A robot's column stands on a low pedestal, and the cell's cables run beneath its deck. This part is that deck. Datum: the column's axis, with x across, y lengthwise and heights from the floor.

- Rests on a floor plate at height 6 mm, between end plates at y −592 and 692.
- Carries a 250 × 320 mm column plate, welded on at height 120 mm. Six M12 bolt tips come 1 mm through it at x ±107, y 0 and ±135.
- Cable openings: at least 120 mm at y 0, and 150 mm at y −390 and 345.
- Welded to it: four cabinet rails across the deck at y −540, −240, 195 and 495, and two ribs on each side at y 10 and 90.
- 24 mm grommets: in both sides at height 33, y −480 and 470; in the deck at (100, −185).
- M5 cover screws at x ±137, y −560, −255, 50, 355 and 660; M5 earth screw at (120, −360).
- Load: 1.5 kN down and 738 N·m tilting either way.
- 400 a year.

The deck must carry a tilting column and leave a tunnel below. One sheet of 5 mm S235, laser cut and folded into a channel that opens downward, does both. Welded to the floor plate it becomes a closed box.

It is 310 mm wide, so its legs stand 27.5 mm outside the column plate, measured to their middle. At 738 N·m the strip between bends at about 738,000 / 250 × 27.5 / (320 × 5² / 6) = 61 MPa.

The same 5 mm gives the M5 screws six turns of thread, so no nuts are needed under a deck that can't be reached later. The cover screws' holes end 4.5 mm before the bend begins, and folding pulls a hole oval within about two sheet thicknesses, 10 mm. So these ten are drilled 4.2 mm and tapped after folding. The bolt tips get 16 mm clearance holes. The cable openings are 130 mm under the column and 170 mm under the two cabinets. All other holes are cut flat, before the two bends.

The model, in CadQuery:

```python
"""Base beam. Here y is the height from the floor, and z runs lengthwise from the beam's middle: the brief's y is 50 - z."""

import cadquery as cq

BASE_FRONT = -600
BASE_L = 1300
FLOOR_T = 6
DECK, BEAM_W, BEAM_T, END_T = 120, 310, 5, 4
BASE_Y, COVER_SCREW_X, COVER_SCREWS = BASE_FRONT + BASE_L / 2, 137, (-610, -305, 0, 305, 610)  # from the base's middle
PALLET_SENSORS, PALLET_SENSOR_Z = (470, -480), 33  # the grommets in the sides, for sensor leads: the brief's y, and their height
SEAT_BOLTS = [(x, y) for x in (-107, 107) for y in (-135, 0, 135)]
PLINTH_H = 40
CABINET_AT = (0, -390, DECK + PLINTH_H)
CONTROL_AT = (0, 345, DECK + PLINTH_H)
GROMMET_D = 24
BASE_EARTH = (120, -360)
AIR_WAY = (100, -185)


def bend_radius(t):
    return t if t < 3 else t + 1


length = BASE_L - 2 * END_T - 8
height = DECK - FLOOR_T
floor = cq.Workplane("XY", origin=(0, FLOOR_T, 0))

# The folded sheet, open at the bottom and at both ends
inside = (
    floor.box(BEAM_W - 2 * BEAM_T, height - BEAM_T, length, centered=(True, False, True))
    .edges("|Z and >Y")
    .fillet(bend_radius(BEAM_T))
)
sheet = (
    floor.box(BEAM_W, height, length, centered=(True, False, True))
    .edges("|Z and >Y")
    .fillet(bend_radius(BEAM_T) + BEAM_T)
    .cut(inside)
)

# Holes in the deck, at the brief's x and y
on_deck = cq.Workplane(cq.Plane(origin=(0, DECK, BASE_Y), xDir=(1, 0, 0), normal=(0, 1, 0)))
cover_screws = [(side * COVER_SCREW_X, BASE_Y - z) for side in (-1, 1) for z in COVER_SCREWS]
sheet = (
    sheet.copyWorkplane(on_deck)
    .pushPoints([(0, 0)]).hole(130, BEAM_T)  # cable ways
    .pushPoints([CABINET_AT[:2], CONTROL_AT[:2]]).hole(170, BEAM_T)
    .pushPoints(SEAT_BOLTS).hole(16, BEAM_T)
    .pushPoints([AIR_WAY]).hole(GROMMET_D, BEAM_T)
    .pushPoints(cover_screws + [BASE_EARTH]).hole(5, BEAM_T)
)

# Grommet holes through both sides
result = (
    sheet.copyWorkplane(cq.Workplane("YZ", origin=(BEAM_W / 2, 0, 0)))
    .pushPoints([(PALLET_SENSOR_Z, BASE_Y - y) for y in PALLET_SENSORS])
    .hole(GROMMET_D)
)
```
